- Holds the steering wheel in the cockpit of a model submarine, tilted 45° up and forward for the eye.
- Datum: centre of its back face, which lies on a wall; x to port, y up, z forward.
- Wall studs, 4.8 mm across and 1.7 high, at x = 0 and x = -8. At x = 8 a gear turns in a window, its teeth 0.35 mm behind the back face.
- Wheel: a round plate 15.8 mm across and 3.2 mm thick, with a cross hole for a 4.75 mm axle with 1.8 mm ribs. The centre of its underside lies at y = -0.8, z = 8.2.
- A plate below begins at y = -4.1; one above at y = 12.1.
- Touched lightly by a finger; otherwise unloaded.
- One a year.

Stacking loose elements will not give a 45° seat at that exact spot, so plate, wedge and axle stub become one resin print.

The base is a plate three studs long and 3.2 mm thick, hollow behind. Two wall studs hold it. The third place spans the window, where nothing stands behind the back face to touch the gear. Its lower edge is at -3.9 mm, 0.2 clear of the plate below.

From the middle rises a wedge 4.8 mm wide. Its 45° face passes through the wheel's given centre, so the wheel's underside rests on it. A cross stub stands 3.2 mm out of that face, the full thickness of the wheel, and keeps it from turning. A stud remains at each end of the plate.

It prints flat on its back, with studs and wedge upward. Printed studs come out slightly small, so they are drawn at 4.83 mm.

The part in FreeCAD (millimetres):

```python
"""Helm stand. A 1 x 3 plate, Y up. In place of its middle stud a wedge carries the helm on a stub of cross axle."""

import math
import FreeCAD as App
import Part
from FreeCAD import Vector

P = 8  # hole and stud pitch
PLAY = 0.2  # between neighbouring elements
GRIP = 0.06  # interference on studs; the thin walls round them give
BEAM_T = 7.8
AXLE_D, AXLE_RIB = 4.75, 1.8
STUD_D, STUD_H = 4.8, 1.7
PRINTED_STUD_D = 4.83  # printed studs come out a little small
PLATE_H = 3.2
ROOF = 1.2
WALL_X = -P / 2 - PLAY / 2  # back of the cockpit wall
PLATES_X = WALL_X - PLATE_H
HELM_AT, HELM_TILT, HELM_POST_W = (-15.5, 3.2), 45, 4.8
SIDES = (-1, 1)  # starboard, port


def block(length, width, height, z=0):
    """A box centred on the Z axis, standing on z."""
    return Part.makeBox(length, width, height, Vector(-length / 2, -width / 2, z))


def pin(d, height, lead):
    """A round pin with a chamfered top."""
    s = Part.makeCylinder(d / 2, height)
    top = [e for e in s.Edges if e.CenterOfMass.z > height - 0.01]
    return s.makeChamfer(lead, top)


def stud(d=STUD_D):
    return pin(d, STUD_H, 0.2)


def cross_rod(start, end):
    ribs = block(P, AXLE_RIB, end - start, start).fuse(block(AXLE_RIB, P, end - start, start))
    core = pin(AXLE_D, end - start, 0.5)
    core.rotate(Vector(0, 0, 0), Vector(0, 0, 1), 45)  # seam between the ribs
    core.translate(Vector(0, 0, start))
    return ribs.common(core).removeSplitter()


def underside(nx, depth):
    """The room under a plate of nx by 1 studs. Its walls and its pins grip the studs."""
    room = block((nx - 1) * P + STUD_D - GRIP, STUD_D - GRIP, depth)
    r = (P - STUD_D + GRIP) / 2
    pins = [Part.makeCylinder(r, depth, Vector((i - nx / 2) * P, 0, 0)) for i in range(1, nx)]
    return room.cut(pins)


def plate(nx, height=PLATE_H):
    return block(nx * P - PLAY, P - PLAY, height).cut(underside(nx, height - ROOF))


z, y, foot = PLATES_X - HELM_AT[0], HELM_AT[1] - P / 2, -BEAM_T / 2


def on_slope(height):
    return (height, z + (y - height) * math.tan(math.radians(HELM_TILT)))


studs = [stud(PRINTED_STUD_D).translated(Vector(s * P, 0, PLATE_H)) for s in SIDES]

profile = [(foot, PLATE_H), (-foot, PLATE_H), on_slope(-foot), on_slope(foot)]
points = [Vector(-HELM_POST_W / 2, a, b) for a, b in profile]
wedge = Part.Face(Part.makePolygon(points + points[:1])).extrude(Vector(HELM_POST_W, 0, 0))

rod = cross_rod(-1, PLATE_H)
rod.Placement = App.Placement(Vector(0, y, z), App.Rotation(Vector(1, 0, 0), -HELM_TILT)) * rod.Placement

result = plate(3).multiFuse(studs + [wedge, rod]).removeSplitter()
Part.show(result)
```
